- Carries the swivel servo motor inside a robot's base and lets its belt be tensioned.
- Datum: swivel axis at (0, 0), x rearward.
- Hangs under two rails at |y| = 40 to 54, ending at x = 126; their M5 threads are at x = 85 and 115, y = ±49.
- Motor below, shaft up, at x = 62.2: 80 mm square, pilot Ø70, four M6 on Ø90. It must shift ±1.5 mm along x.
- On top: jack block, M4 at (136, 37) and (136, 57); battery holder, M3 at (138, ±15); earth screw, M4 at (124, -33).
- Below: circuit board, M3 at x = 111 and 145, y = ±36.
- Keep clear: Ø30 harness on the swivel axis; cable hangers at x = 57 to 67, |y| = 41 to 56.
- Belt pull about 95 N; motor heat must flow into the rails. Air 40 °C. Yearly need: 300.

One flat plate can hold the motor, the board and the tensioner, so they slide as a unit. I laser-cut it from 8 mm 6061, which conducts the motor's heat to the rails and gives the M6 screws 8 mm of thread.

The Ø70 pilot bore is milled, because it sets the pulley's position. Four slots, 8.5 by 5.5 mm, give the M5 clamp screws ±1.5 mm of travel along x.

The outline follows the neighbours. It starts at x = 19, behind the harness, and stays within y = ±40 until x = 70. That leaves 1 mm beside the hangers and 3 mm behind them, or 1.5 mm with the plate fully forward. Further back it widens to reach the clamp screws, and one rear corner extends to y = 62 under the jack block. All other holes are tapped through.

The part in OpenSCAD (millimetres):

```openscad
// Swivel motor plate.

$fn = 96;

LEAD = 0.5;  // lead-in chamfers
CLEAR = 5.5;  // clearance hole for M5
eps = 0.01;

// AC servo motor
MOTOR_PILOT = 70;
MOTOR_PCD = 90;
MOTOR_SCREW = 6;
MOTOR_SCREWS = 4;

// HTD belt from the pulley on a reducer to the pulley on its motor
BELT_PITCH = 5;
BELT_TEETH = 61;
BELT_DRIVEN = 40;
BELT_DRIVER = 32;

// Spots evenly spaced on a bolt circle.
function circle_of(pcd, count, start = 0, about = [0, 0]) =
    [for (k = [0 : count - 1]) let (t = start + 360 * k / count)
        about + pcd / 2 * [cos(t), sin(t)]];

// The four corners of a rectangle.
function corners_of(long, wide, about = [0, 0]) =
    [for (c = [[1, 1], [-1, 1], [-1, -1], [1, -1]])
        about + [c[0] * long / 2, c[1] * wide / 2]];

function pitch_radius(teeth) = teeth * BELT_PITCH / (2 * PI);

function belt_centres() =
    let (r1 = pitch_radius(BELT_DRIVEN),
         r2 = pitch_radius(BELT_DRIVER),
         free = BELT_TEETH * BELT_PITCH - PI * (r1 + r2))
    (free + sqrt(pow(free, 2) - 8 * pow(r1 - r2, 2))) / 4;

SWIVEL_PLATE_T = 8;
CLAMP_SPOTS = corners_of(30, 98, [100, 0]);
SWIVEL_MOTOR_AT = [belt_centres(), 0];
SWIVEL_PLATE = [
    [19, -40], [70, -40], [70, -55], [126, -55], [126, -44], [152, -44],
    [152, 62], [120, 62], [106, 55], [70, 55], [70, 40], [19, 40]
];
CORNER_R = 2;
TENSION = 1.5;  // a motor plate slides this far each way to tighten its belt
JACK_HOLES = 20;
JACK_AT = [136, 47];
JACK_SPOTS = circle_of(JACK_HOLES, 2, 90, JACK_AT);
BOARD = [42, 80];
BOARD_AT = [128, 0];
BOARD_SPOTS = corners_of(BOARD[0] - 8, BOARD[1] - 8, BOARD_AT);
BATTERY_AT = [138, 0];
BATTERY_SPOTS = circle_of(30, 2, 90, BATTERY_AT);
EARTH_AT = [124, -33];

// A flat outline with round corners, inner and outer.
module outline(corners, radius) {
    offset(r = radius) offset(r = -2 * radius) offset(delta = radius)
        polygon(corners);
}

// Threads through the plate, at their nominal diameter.
module tapped_through(spots, m) {
    for (spot = spots)
        translate([spot[0], spot[1], -eps])
            cylinder(d = m, h = SWIVEL_PLATE_T + 2 * eps);
}

// Slots along x, in which a motor plate slides to tighten its belt.
module slots(spots, m) {
    for (spot = spots)
        translate([spot[0], spot[1], -eps])
            linear_extrude(SWIVEL_PLATE_T + 2 * eps)
                offset(r = m / 2)
                    square([CLEAR + 2 * TENSION - m, CLEAR - m], center = true);
}

// A motor's pilot bore, with a lead-in at both mouths, and its threads.
module motor_seat(spot, top, turn = -90) {
    r = MOTOR_PILOT / 2;
    translate(spot)
        rotate_extrude($fn = 192)
            polygon([
                [0, -eps], [r + LEAD + eps, -eps], [r, LEAD],
                [r, top - LEAD], [r + LEAD + eps, top + eps], [0, top + eps]
            ]);
    tapped_through(circle_of(MOTOR_PCD, MOTOR_SCREWS, 45 + turn, spot), MOTOR_SCREW);
}

difference() {
    linear_extrude(SWIVEL_PLATE_T) outline(SWIVEL_PLATE, CORNER_R);

    motor_seat(SWIVEL_MOTOR_AT, SWIVEL_PLATE_T);

    // tension slots
    slots(CLAMP_SPOTS, 5);

    // board and battery holder
    tapped_through(concat(BOARD_SPOTS, BATTERY_SPOTS), 3);

    // earth and jack block
    tapped_through(concat([EARTH_AT], JACK_SPOTS), 4);
}
```
